A palletizing robot of about 1,500 kg stands on a welded steel pedestal, and this piece closes the pedestal's column and carries the robot's foot, with an overturning moment of 27 kN m and a swing torque of 11 kN m. Measured from the robot's vertical axis, the foot has eight M24 bolts on an 800 mm circle, 7.5° either side of each diagonal and reaching 34 mm below its seat; four pads 64 mm wide round these pairs; two 16 mm dowels on the same circle at 45° and 225°; and an 84 mm boss, level with the pads, 356 mm out at 80°. The column below is an octagon 840 mm across flats, with corners cut back by 165 mm and a 10 mm wall; 400 pedestals are built a year.

The foot needs one flat plane and deep threads, on a piece that will be welded. I take 40 mm S235 plate, plasma-cut. Welding pulls it out of flat, so the four seats are milled 3 mm deep afterwards, together with the dowel holes. A fifth milled spot, 96 mm across, makes room for the boss.

That leaves 37 mm for the M24 threads, more than the bolts' 34. The moment puts 4 x 27,000 / (8 x 0.8) = 17 kN on the worst bolt, which is light for M24.

The plate stands 10 mm proud of the column at front and sides, a ledge for the weld. It runs 70 mm past it at the rear. A 460 mm hole in the middle takes out 52 kg where nothing bears. Eight 6.6 mm holes round it take the fixture's screws.

The part in CadQuery (millimetres):

```python
"""Top plate."""

import math
import cadquery as cq

DRILL_POINT = 0.3  # of the diameter, at 118 degrees


def polar(radius, angle):
    return radius * math.cos(math.radians(angle)), radius * math.sin(math.radians(angle))


COLUMN_W = 840
COLUMN_CORNER = 165
TOP_T, TOP_RIM, TOP_REAR, TOP_VENT = 40, 10, -490, 460
TOP_SUNK = 3  # the seats of the robot's pads are milled so deep, in one plane, after welding
FOOT_PCD, FOOT_PAIR, FOOT_DOWEL = 800, 7.5, 16  # four pairs of M24 bolts, and two dowels
FOOT_BOLT = 24
FOOT_DOWELS = [polar(FOOT_PCD / 2, angle) for angle in (45, 225)]
DOWEL_DEPTH, DOWEL_DRILL = 24, 15.5


def both_sides(points):
    """An outline that is symmetric about its first axis."""
    return points + [(x, -y) for x, y in reversed(points)]


STOP_R = 356
STOP_ANGLE = 80
STOP_BOSS = 72
PAD_W = 76

edge = COLUMN_W / 2 + TOP_RIM
corner = edge - COLUMN_CORNER - TOP_RIM / 2
plate = (
    cq.Workplane("XY", origin=(0, 0, TOP_SUNK))
    .polyline(both_sides([(edge, corner), (corner, edge), (TOP_REAR, edge)]))
    .close()
    .extrude(-TOP_T)
    .edges("|Z").edges("not <X").fillet(30)
    .edges("|Z").edges("<X").fillet(20)
    .pushPoints([(0, 0)])
    .hole(TOP_VENT)
)

# for the fixture's screws
plate = plate.polarArray((TOP_VENT + 40) / 2, 0, 360, 8).hole(6.6)

# the seats of the foot's pads and of the stop
pad_r = FOOT_PCD / 2 * math.cos(math.radians(FOOT_PAIR))
pad_l = FOOT_PCD * math.sin(math.radians(FOOT_PAIR)) + PAD_W
plate = (
    plate.polarArray(pad_r, 45, 360, 4)
    .slot2D(pad_l, PAD_W, 90)
    .cutBlind(-TOP_SUNK)
    .pushPoints([polar(STOP_R, STOP_ANGLE)])
    .circle((STOP_BOSS + 24) / 2)
    .cutBlind(-TOP_SUNK)
)

# the foot's bolts
for way in (1, -1):
    plate = plate.polarArray(FOOT_PCD / 2, 45 + way * FOOT_PAIR, 360, 4).hole(FOOT_BOLT)

# the reamed holes of the dowels
dowel_hole = (
    cq.Workplane("XZ")
    .polyline([
        (0, -DOWEL_DEPTH - DOWEL_DRILL * DRILL_POINT),
        (DOWEL_DRILL / 2, -DOWEL_DEPTH),
        (FOOT_DOWEL / 2, -DOWEL_DEPTH),
        (FOOT_DOWEL / 2, 1),
        (0, 1),
    ])
    .close()
    .revolve(360, (0, 0, 0), (0, 1, 0))
)
for x, y in FOOT_DOWELS:
    plate = plate.cut(dowel_hole.translate((x, y, 0)))

result = plate
```
